Pallets of 2,000 kg stand on a deck of 3 mm steel sheet, their three runners pointing lengthwise. Under each runner one of these members carries the sheet between two cross ribs.

The ribs are box sections 80 mm high, right under the sheet, with 1,070 mm between their facing sides. The middle runner takes half the load, 9.8 kN spread over its 1,200 mm; each outer one takes a quarter. Allow for double on a bump. Below the sheet there are 97 mm down to the level of the deck's underside, and cables run beneath that.

The deck's whole weight counts, as the vehicle has a mass limit. Three per deck, all alike, so 150 a year.

The middle place decides. 9.8 kN over 1,200 mm is 8.2 N/mm, and on a free span of 1,070 mm that bends the member with 8.2 x 1,070² / 8 = 1.17 kN m.

A box section 40 x 80 x 2 has 9.3 cm³, so it sees 125 MPa, and 250 on a bump. S355 takes that; plain S235 would not. It sags 1.8 mm under the standing load, before the welded sheet helps.

I make it as high as the ribs. Top and bottom are then flush, the sheet lies flat on both, and the end welds run over the full height. It also keeps 17 mm inside the space below. Walls of 2 mm save weight and are still thick enough to stitch-weld to 3 mm sheet.

The outer two could be lighter, but one size means one saw stop. Square cuts, no holes.

The model, in FreeCAD:

```python
"""Long stringer."""

import FreeCAD as App
import Part
from FreeCAD import Vector

RIB, STRINGER = (50, 80, 2.5), (40, 80, 2)
POST_YS = (560, 1150)


def rounded_bar(w, h, r, length):
    bar = Part.makeBox(length, w, h, Vector(-length / 2, -w / 2, -h / 2))
    return bar.makeFillet(r, [e for e in bar.Edges if e.BoundBox.XLength > length / 2])


def box_tube(section, length):
    w, h, wall = section
    outer = rounded_bar(w, h, 2 * wall, length)
    inner = rounded_bar(w - 2 * wall, h - 2 * wall, wall, length)
    return outer.cut(inner)


section, length = STRINGER, 2 * POST_YS[0] - RIB[0]
tube = box_tube(section, length)

result = tube
Part.show(result)
```
